We need 500,000 a year of a double gear that turns freely on the output shaft of a toy gearbox, taking drive from a parallel pin 12 mm away and returning it to a gear on that same pin. With the gearbox's split plane as zero, the driver is an 11-tooth, module 0.5 pinion shifted by +0.3, reaching from −2.75 to 1.4 mm, and the driven gear has 27 unshifted teeth between 2.9 and 4.4 mm. The shaft's step is 6.9 mm at −1 mm and widens upward by 0.6° a side, an 8.2 mm boss and the output gear bound the room at −1.1 and 4.7 mm, face teeth pass below at −1.7 mm, the housing wall is about 10 mm from the axis, and the torque reaches 28 mN m.

Both meshes share 12 mm centres, so at module 0.5 each pair has 48 teeth: 37 on the wheel and 21 on the pinion. The wheel is shifted by −0.3 to suit its driver. Its 9.6 mm tip radius stays inside the wall.

The wheel is 2 mm thick and starts at −1 mm, which leaves 0.7 mm over the face teeth. The pinion follows directly above and spans the driven gear's full width. A low 8.2 mm hub keeps the pinion's teeth off the output gear.

The bore follows the shaft's taper with 0.1 mm of play, and the same draft releases it from the mould. Acetal suits a gear that slides on a plastic shaft with a trace of grease. Injection moulding forms both sets of teeth together, and its three gates sit in dimples outside the thrust face.

The part in CadQuery (millimetres):

```python
"""Second gear. Reaches over the face teeth to its driver; loose on the output shaft."""

import math
import cadquery as cq

PIN_DRAFT = 0.6
SMALL_LEAD_IN = 0.2
MODULE = 0.5
PRESSURE_ANGLE = 20
BACKLASH = 0.08
SHIFT = 0.3
WHEEL_TEETH = 37
SECOND_PINION_TEETH = 21
RUN_PLAY = 0.1
END_PLAY = 0.1  # the hub stands this far above the pinion's teeth
SECOND_FOOT, SECOND_FACE, SECOND_TOP, SECOND_HUB_D = -1, 2, 4.5, 8.2
SEAT_D = 6.9  # the second gear runs on this step of the shaft
GATES, DIMPLE_D, DIMPLE_DEPTH, DIMPLE_DRAFT = 3, 2, 0.3, 30  # pin gates lie in dimples under the wheel, outside its thrust face
SECOND_GATE_R = 5.4


def tan(degrees):
    return math.tan(math.radians(degrees))


def polar(radius, angle):
    return radius * math.cos(angle), radius * math.sin(angle)


def bore(diameter, foot, top, lead, draft=0):
    """The room of a hole on the z axis: it has its diameter at top, and widens toward a lead-in at foot."""
    r, step = diameter / 2, math.copysign(lead, top - foot)
    mouth = r + abs(top - foot - step) * tan(draft)
    return (
        cq.Workplane("XZ")
        .polyline([(0, foot), (mouth + lead, foot), (mouth, foot + step), (r, top), (0, top)])
        .close()
        .revolve(360, (0, 0, 0), (0, 1, 0))
    )


def spur(teeth, foot, top, shift=0):
    """Involute teeth with round roots, the first one on +x."""
    alpha, pitch_r = math.radians(PRESSURE_ANGLE), MODULE * teeth / 2
    base_r, root_r = pitch_r * math.cos(alpha), pitch_r - MODULE * (1.25 - shift)
    tip_r = pitch_r + MODULE * (1 + shift)
    start_r = max(base_r, root_r + 0.3 * MODULE)
    thickness = MODULE * (math.pi / 2 + 2 * shift * math.tan(alpha)) - BACKLASH / 2

    def half_angle(r):
        roll = math.acos(min(base_r / r, 1))
        return thickness / (2 * pitch_r) + math.tan(alpha) - alpha - math.tan(roll) + roll

    radii, pitch = [start_r + (tip_r - start_r) * f for f in (0, 0.45, 1)], 2 * math.pi / teeth
    outline = cq.Workplane("XY", origin=(0, 0, foot)).moveTo(*polar(start_r, -half_angle(start_r)))
    for middle in (k * pitch for k in range(teeth)):
        rising = [polar(r, middle - half_angle(r)) for r in radii]
        falling = [polar(r, middle + half_angle(r)) for r in reversed(radii)]
        outline = (
            outline.threePointArc(rising[1], rising[2])
            .threePointArc(polar(tip_r, middle), falling[0])
            .threePointArc(falling[1], falling[2])
            .threePointArc(polar(root_r, middle + pitch / 2), polar(start_r, middle + pitch - half_angle(start_r)))
        )
    return outline.close().extrude(top - foot)


def gate_dimples(radius, face):
    """The room of a ring of dimples in a wheel's underside, which take the scars of its gates."""
    return (
        cq.Workplane("XY", origin=(0, 0, face))
        .polarArray(radius, 0, 360, GATES)
        .circle(DIMPLE_D / 2)
        .extrude(DIMPLE_DEPTH, taper=DIMPLE_DRAFT)
    )


hub = cq.Workplane("XY", origin=(0, 0, SECOND_TOP - END_PLAY)).circle(SECOND_HUB_D / 2).extrude(END_PLAY)

result = (
    spur(WHEEL_TEETH, SECOND_FOOT, SECOND_FOOT + SECOND_FACE, -SHIFT)
    .union(spur(SECOND_PINION_TEETH, SECOND_FOOT + SECOND_FACE, SECOND_TOP - END_PLAY))
    .union(hub)
    .cut(bore(SEAT_D + RUN_PLAY, SECOND_TOP, SECOND_FOOT, SMALL_LEAD_IN, PIN_DRAFT))
    .cut(gate_dimples(SECOND_GATE_R, SECOND_FOOT))
)
```
